Design a holder for one hand tool on the front of a work vest. The tool has a round shank of up to 10 mm, weighs about 0.2 kg and hangs upright, and the wearer pulls it out and puts it back with one hand. The only free place is an upright strip of cloth 18 mm wide: taking the edge of the vest's binding as zero, a pocket begins at 18 mm. That pocket stands about 15 mm off the vest, and the holder shouldn't project much further. Yearly need: 100.

The strip is narrow, so a loop with its two sewn ends spread left and right would not fit. I lap the ends under the loop instead, one on the other, and sew them down together. That seam lies inside the loop, where no machine's foot gets in, so it is sewn by hand: a sewing awl goes in from the back of the cloth, and its thread is caught through the loop's open ends. The whole loop is then about 15.5 mm wide and stays inside the 18 mm.

It is a piece of stock 38 mm webbing, 1.5 mm thick and some 57 mm long, measured along the middle of its thickness, cut to length. Webbing of that thickness holds the loop open, so a tool goes in with one hand, and its woven edges need no binding. The 38 mm width lies along the shank and keeps the tool upright.

Inside, the opening is about 12.5 x 12 mm with 6 mm corners, which passes a 10 mm shank freely. The tool hangs by its handle, which must be thicker than 14 mm, or it slips through. The loop stands 16.5 mm off the vest, little more than the pocket beside it. Each end reaches 10 mm under the loop, but the two lie on each other over only 7.5 mm, and the stitches have to stay within that.

The model, in build123d:

```python
"""Tool loop, drawn from the tip of its lower end. X runs toward the binding, whose edge is at X = 12, and Z into the vest, whose cloth begins at Z = 1.5, so the loop stands out toward -Z.
TOOL_LOOP_S and POCKET_S count from the middle of the chest, where the binding's edge is at 36. The course follows the webbing's inner face, and so is 5 mm shorter than the piece to cut."""

from collections import namedtuple
from functools import cache
from itertools import accumulate
from math import asin, atan2, ceil, cos, degrees, dist, radians, sin, tan
from build123d import *

FRAME_OUT = 22
HIP_V = 24
HIP_PIN = 5
BAND_T, BAND_W, STIRRUP_HALF, HEEL_REACH, ARCH_RISE, BAND_R = 2, 19, 48, 80, 67, 38
SIDE_PLATE = [(-9.5, 12, 5), (-32, 10, 5), (-47, -33, 4), (-24, -52, 4), (20, -31, 4), (9.5, -16, 10)]
SHOE_STRAP_HALF = 58
ANCHOR_FROM = 17
ANCHOR_X = 81
CLOTH = 1
WEB = 1.5
TAPE = 1
BELT_T = 2
ALLOWANCE = 10
FOLD_R = 1
SKIN = 0.5
WEB_W = 25
WIDE_WEB = 38
SEAM_DEPTH = 0.25
CHANNEL_V = 88
BUCKLE_L = 48
BUCKLE_BAR = 7
STRAP_BAR = -1
TAB_BAR = 7
GLIDE_L = 20
WAIST_TAIL = 100
BELT_W = 50
BELT_V = 31
BELT_INSIDE = 4
BELT_BACK = 10
BELT_BACK_V = 63
HIP_STRAP_V = (195, 235)
VEST_FRONT, VEST_BACK, CHEST_R, FLANK_R, BACK_R, CHEST_ARC = 145, -40, 335, 100, 50, 24
SHOULDER_SLOPE = 20
YOKE_LEAN = 35
YOKE_KINK = 344
LINK_W = 73
POUCH_V = (146, 287)
POUCH_MOUTH = 275
POUCH_DEPTH = 20
POUCH_FLAP_END = 212
POUCH_BUCKLE_V = 223
POCKET_S = (54, 208)
POCKET_DEPTH = 15
TOOL_LOOP_S = (36.5, 53.5)
SIDE_STRAP_U = 181
BIGHT_R = 42
BIGHT_ROOM = 5
CABLE_LOOP_W = 8
CABLE_D = 4.6


def outline(*corners):
    """A face through corners (x, y) or (x, y, radius)."""
    face = Face(Wire.make_polygon([c[:2] for c in corners]))
    for c in corners:
        if len(c) > 2:
            face = face.fillet_2d(c[2], [face.vertices().sort_by_distance((*c[:2], 0))[0]])
    return face if face.normal_at().Z > 0 else -face


def polar(r, angle, centre=(0, 0)):
    return centre[0] + r * cos(radians(angle)), centre[1] + r * sin(radians(angle))


def bearing(a, b):
    return degrees(atan2(b[1] - a[1], b[0] - a[0]))


def span(step):
    return step[0] * radians(abs(step[1])) if isinstance(step, tuple) else step


def length(course):
    return sum(map(span, course))


def spot(course, s, lift=0.0):
    """The place at s along a course."""
    at = Location()
    for step in course:
        run = min(s, span(step))
        if isinstance(step, tuple):
            r = step[0] if step[1] > 0 else -step[0]
            at = at * Pos(0, 0, -r) * Rot(0, degrees(run / r), 0) * Pos(0, 0, r)
        else:
            at = at * Pos(run, 0, 0)
        s -= run
    return at * Pos(s, 0, lift)


def run_of(course, s0, s1):
    """The steps of a course from s0 to s1."""
    steps = []
    for step, end in zip(course, accumulate(map(span, course))):
        run = min(s1, end) - max(s0, end - span(step))
        if run > 1e-6:
            steps.append((step[0], step[1] * run / span(step)) if isinstance(step, tuple) else run)
    return steps


def parallel(course, lift):
    return [(step[0] + (lift if step[1] > 0 else -lift), step[1]) if isinstance(step, tuple) else step for step in course]


def through(*corners):
    """The start and the course through corners (x, z) and (x, z, radius)."""
    ways = [bearing(a, b) for a, b in zip(corners, corners[1:])]
    turns = [(a - b + 180) % 360 - 180 for a, b in zip(ways, ways[1:])]
    cut = [0, *(c[2] * tan(radians(abs(t) / 2)) for c, t in zip(corners[1:], turns)), 0]
    course = []
    for k, (a, b) in enumerate(zip(corners, corners[1:])):
        course += [dist(a[:2], b[:2]) - cut[k] - cut[k + 1], *([(b[2], turns[k])] if k < len(turns) else [])]
    return Pos(corners[0][0], 0, corners[0][1]) * Rot(0, -ways[0], 0), course


def wrapped(face, middle, r, lift, half):
    """A flat face on a cylinder of radius r that touches it along x = middle."""
    def seen(p):
        return Vector((r + lift) * sin((p.X - middle) / r), p.Y, -2 * abs(r))

    def wire(flat):
        square = lambda e: e.geom_type == GeomType.LINE and min(e.bounding_box().size.X, e.bounding_box().size.Y) < 1e-5
        return Wire([Edge.make_line(seen(e @ 0), seen(e @ 1)) if square(e) else Edge.make_spline([seen(e @ (k / 10)) for k in range(11)]) for e in flat.edges()])

    box, sweep = face.bounding_box(), half / r * 1.05
    arc = Edge.make_three_point_arc(*[((r + lift) * sin(a), box.min.Y - 1, (r + lift) * cos(a) - r) for a in (-sweep, 0, sweep)])
    prism = Solid.extrude(Face(wire(face.outer_wire()), [wire(w) for w in face.inner_wires()]), (0, 0, 4 * abs(r)))
    return (Face.extrude(arc, (0, box.size.Y + 2, 0)) & prism).faces()


Cut = namedtuple("Cut", "flat course lift thick seams", defaults=[()])


def draped(cut):
    """The solid of a flat pattern that lies on its course."""
    box, faces, s0 = cut.flat.bounding_box(), [], 0.0
    for step in cut.course:
        parts = ceil(abs(step[1]) / 100) if isinstance(step, tuple) else 1
        for _ in range(parts):
            run = span(step) / parts
            if s0 < box.max.X - 1e-4 and s0 + run > box.min.X + 1e-4:
                strip = outline((s0, box.min.Y - 1), (s0 + run, box.min.Y - 1), (s0 + run, box.max.Y + 1), (s0, box.max.Y + 1))
                for face in (cut.flat & strip).faces():
                    if isinstance(step, tuple):
                        r = step[0] if step[1] > 0 else -step[0]
                        faces += [spot(cut.course, s0 + run / 2) * f for f in wrapped(face, s0 + run / 2, r, cut.lift, run / 2)]
                    else:
                        faces.append(spot(cut.course, s0, cut.lift) * Pos(-s0, 0, 0) * face)
            s0 += run
    under = faces[0] if len(faces) == 1 else Shell(faces)
    s, y, _ = cut.flat.edges().sort_by(SortBy.LENGTH)[-1] @ 0.5
    probe = spot(cut.course, s, cut.lift + cut.thick / 4) * Pos(0, y, 0)
    near = under.faces().sort_by_distance(probe.position)[0]
    outward = near.normal_at(near.closest_points(probe.position)[0]).dot(Plane(probe).z_dir) > 0
    return Solid.thicken(under, cut.thick if outward else -cut.thick)


def cloth(cut):
    with BuildPart() as part:
        add(draped(cut))
        for seam in cut.seams:
            add(draped(Cut(seam, cut.course, cut.lift + cut.thick - SEAM_DEPTH, 2 * SEAM_DEPTH)), mode=Mode.SUBTRACT)
    return part.part


def band(s0, s1, w, y=0, r=0):
    """A strip from s0 to s1."""
    with BuildSketch() as flat:
        with Locations(((s0 + s1) / 2, y)):
            RectangleRounded(s1 - s0, w, r) if r else Rectangle(s1 - s0, w)
    return flat.sketch.face()


def webbing(course, w=WEB_W):
    return Cut(band(0, length(course), w), course, 0, WEB)


def bridge(wide, high, thick):
    """The start and the course of a strip that is sewn down at both sides of a tunnel."""
    foot = wide / 2 + 2 * thick + ALLOWANCE
    return through((-foot, 0), (-wide / 2, 0, 2 * thick), (-wide / 2, high, thick), (wide / 2, high, thick), (wide / 2, 0, 2 * thick), (foot, 0))


def xz(at):
    return at.position.X, at.position.Z


FLANK = [(CHEST_R, CHEST_ARC), 3, (FLANK_R, 90 - CHEST_ARC)]
FRONT_AT = Pos(0, 0, VEST_FRONT)
SIDE_U, SIDE_Z = xz(FRONT_AT * spot(FLANK, length(FLANK)))
SIDE = [SIDE_Z - VEST_BACK - BACK_R, (BACK_R, 90)]
GIRTH = [*FLANK, *SIDE, 2 * (SIDE_U - BACK_R), *reversed(SIDE), *reversed(FLANK)]
SIDE_S = length(FLANK) + SIDE[0] / 2
BOUND = CLOTH + TAPE


def on_girth(s0, s1, lift=BOUND):
    """The place and the course of a strap that lies round the vest from s0 to s1."""
    at, course = FRONT_AT * spot(GIRTH, s0, lift), parallel(run_of(GIRTH, *sorted((s0, s1))), lift)
    return (at, course) if s0 < s1 else (at * Rot(0, 0, 180), course[::-1])


LEFT_CHEST_AT, course = on_girth(45, BUCKLE_L / 2 - BUCKLE_BAR)
RIGHT_CHEST_AT, course = on_girth(58, BUCKLE_L / 2 - BUCKLE_BAR)
WAIST_TAB_AT, course = on_girth(SIDE_S - 45, SIDE_S - TAB_BAR)
WAIST_STRAP_AT, course = on_girth(SIDE_S + WAIST_TAIL, SIDE_S - STRAP_BAR)
low, high, deep = BELT_V - BELT_W / 2 - 2.5, BELT_V + BELT_W / 2 + 2.5, BELT_INSIDE + 4 * BELT_T + 0.3
at, course = through((-2, TAPE), (low, TAPE, 3), (low, deep, 1.5), (high, deep, 1.5), (high, 0, 3), (CHANNEL_V + 2, 0))
LOOP_R, LOOP_FLARE, LOOP_SIDE = HIP_PIN / 2 + 0.05, 14, 9
GLIDE_V = HIP_V + (6 + LOOP_R) * sin(radians(LOOP_FLARE)) + LOOP_SIDE * cos(radians(LOOP_FLARE)) + GLIDE_L / 2
neck, belt_top = (6 + LOOP_R) * cos(radians(LOOP_FLARE)) - 6 - LOOP_SIDE * sin(radians(LOOP_FLARE)), BELT_BACK_V + BELT_W / 2
at, course = through((-HIP_STRAP_V[1], VEST_BACK), (-HIP_STRAP_V[0], VEST_BACK, 10), (-belt_top - 6, BELT_BACK - WEB, 10), (-GLIDE_V - 17, BELT_BACK - WEB, 4), (-GLIDE_V - 12, neck, 4), (GLIDE_L / 2 - GLIDE_V, neck))
leave = FRONT_AT * spot(GIRTH, 158, BOUND)
SIDE_STRAP_AT, course = through(xz(leave * Pos(-28, 0)), (*xz(leave * Pos((SIDE_STRAP_U - leave.position.X) / Plane(leave).x_dir.X, 0)), 12), (SIDE_STRAP_U, VEST_BACK - CLOTH, 10), (115, VEST_BACK - CLOTH))
KINK = degrees(asin(sin(radians(YOKE_LEAN)) * cos(radians(SHOULDER_SLOPE))))
LINK_LIFT = -(LINK_W / 2) ** 2 / (2 * CHEST_R)
kink = (YOKE_KINK - TAPE / sin(radians(KINK)), LINK_LIFT)
ELASTIC_AT, course = through((YOKE_KINK - 22, LINK_LIFT), (*kink, 12), polar(44, -KINK, kink))
POUCH_SIDE = [(POUCH_V[0] + POUCH_DEPTH, POUCH_DEPTH), (POUCH_MOUTH, POUCH_DEPTH)]
POUCH_AT, course = through((POUCH_V[0] + CLOTH + ALLOWANCE, CLOTH), (POUCH_V[0] + CLOTH, CLOTH, FOLD_R), (*POUCH_SIDE[0], 6), POUCH_SIDE[1])
flap_z = POUCH_DEPTH + BOUND
POUCH_FLAP_AT, course = through((POUCH_FLAP_END - TAPE, flap_z), (POUCH_V[1], flap_z, 5), (POUCH_V[1], CLOTH, FOLD_R), (POUCH_V[1] - ALLOWANCE, CLOTH))
POUCH_TOP = flap_z + BOUND
LOWER_POUCH_STRAP_AT, course = through((172, POUCH_DEPTH + CLOTH), (188, POUCH_DEPTH + CLOTH, 10), (198, POUCH_TOP, 10), (POUCH_BUCKLE_V - 14, POUCH_TOP))
UPPER_POUCH_STRAP_AT, course = through((POUCH_BUCKLE_V + 14, POUCH_TOP), (246, POUCH_TOP, 15), (252, POUCH_TOP - TAPE, 15), (268, POUCH_TOP - TAPE))
on_front = lambda s, lift: xz(FRONT_AT * spot(GIRTH, s, CLOTH + lift))
ends = [on_front(s, CLOTH) for s in POCKET_S]
swell = [(*on_front(POCKET_S[0] + 8, POCKET_DEPTH), 8), (*on_front(105, POCKET_DEPTH + 2), 250), (*on_front(144, POCKET_DEPTH + 2), 100),
         (*on_front(176, POCKET_DEPTH + 2), 60), (*on_front(POCKET_S[1] - 8, POCKET_DEPTH - 1), 8)]
POCKET_AT, course = through(on_front(POCKET_S[0] + ALLOWANCE, CLOTH), (*ends[0], FOLD_R), *swell, (*ends[1], FOLD_R), on_front(POCKET_S[1] - ALLOWANCE, CLOTH))
s0, s1, over = TOOL_LOOP_S[0] + WEB, TOOL_LOOP_S[1] - 2 * WEB, 2 * WEB + 0.1  # its ends lap, and are sewn down together
TOOL_LOOP_AT, course = through(on_front(s0 + ALLOWANCE, WEB), (*on_front(s0, WEB), WEB), (*on_front(s0, POCKET_DEPTH), 6), (*on_front(s1, POCKET_DEPTH), 6), (*on_front(s1, over), WEB), on_front(s1 - ALLOWANCE, over))
TOOL_LOOP = webbing(course, WIDE_WEB)
CABLE_LIFT = CABLE_D / 2 + 0.3
at, course = bridge(2 * (BIGHT_R + BIGHT_ROOM), 2 * CABLE_LIFT, SKIN)
CABLE_LOOP_START, course = bridge(CABLE_LOOP_W, 2 * CABLE_LIFT, WEB)
ANCHOR_AT, course = through((ANCHOR_FROM, FRAME_OUT), (ANCHOR_X, FRAME_OUT, 2), (ANCHOR_X, -FRAME_OUT, 2), (ANCHOR_FROM, -FRAME_OUT))
ARCH_FOOT, HEEL_HALF = min(c[1] for c in SIDE_PLATE) - 1, STIRRUP_HALF + BAND_T
ARCH_AT, course = through((ARCH_FOOT, STIRRUP_HALF), (ARCH_RISE - BAND_T, STIRRUP_HALF, BAND_R), (ARCH_RISE - BAND_T, -STIRRUP_HALF, BAND_R), (ARCH_FOOT, -STIRRUP_HALF))
HEEL_AT, course = through((-BAND_W / 2, HEEL_HALF), (HEEL_REACH - BAND_T, HEEL_HALF, BAND_R), (HEEL_REACH - BAND_T, -HEEL_HALF, BAND_R), (-BAND_W / 2, -HEEL_HALF))
bar_z = BUCKLE_L / 2 - BUCKLE_BAR
SHOE_STRAP_START, course = through((SHOE_STRAP_HALF, 3 - bar_z), *[(x * SHOE_STRAP_HALF, z * HEEL_HALF, 22) for x, z in ((1, -1), (-1, -1), (-1, 1), (1, 1))], (SHOE_STRAP_HALF, bar_z))


@cache
def make_tool_loop():
    return cloth(TOOL_LOOP)


result = make_tool_loop()
```
